Dusty air passes from a robot vacuum's fixed inlet frame into a dust drawer that the owner pulls out and pushes home, often daily. The joint between the two needs a seal.

Datum: y rearward, z up from the floor, x from the robot's middle.
- Both openings are 62 × 12 mm with 3 mm corners, x = −31 to 31, z = 28 to 40.
- The frame's rear face is flat, at y = 70.4. With the drawer latched, the drawer's face lies at about y = 73.3.
- Beside the openings there is room from x = −35.2 to 35.2, and from z = 24 upward.
- The drawer arrives square to the face, along y.
- Suction is 2,000 Pa.
- The seal stays on the robot. The latch has to hold against its push, so it must be soft.
- Yearly need: 100,000.

About 2.9 mm remains between the faces, and the latch lets that vary a little. Closed-cell foam 4 mm thick is squeezed by 1.1 mm, a bit over a quarter. That is enough to seal 2,000 Pa with some tolerance, and soft enough for a hand latch. Solid rubber of that thickness would push far harder.

The drawer comes in square to the seal, so a flat ring does the job and nothing wipes it. Its opening matches the air's way, 62 × 12 mm with 3 mm corners, and leaves no step to collect fluff. The land round it is 3.5 mm wide, nearly the foam's thickness, so it compresses and doesn't roll over. The outside, 69 × 19 mm, fits the room in the chassis.

Rings like this are cut from sheet with a steel-rule die and bonded to the frame, on the side that stays in the robot.

The model, in FreeCAD:

```python
"""Boot gasket, drawn lying flat: y here is the height above the floor, and z runs rearward from the inlet frame's rear face."""

import FreeCAD as App
import Part
from FreeCAD import Vector

THROAT = (-31, 31, 28, 40)
FACE_SEAL = 4


def throat(grow=0):
    x0, x1, y0, y1 = THROAT
    block = Part.makeBox(x1 - x0 + 2 * grow, y1 - y0 + 2 * grow, FACE_SEAL, Vector(x0 - grow, y0 - grow, 0))
    corners = [e for e in block.Edges if abs(e.CenterOfMass.z - FACE_SEAL / 2) < 1e-6]
    return block.makeFillet(3 + grow, corners)


gasket = throat(3.5).cut(throat())

result = gasket
Part.show(result)
```
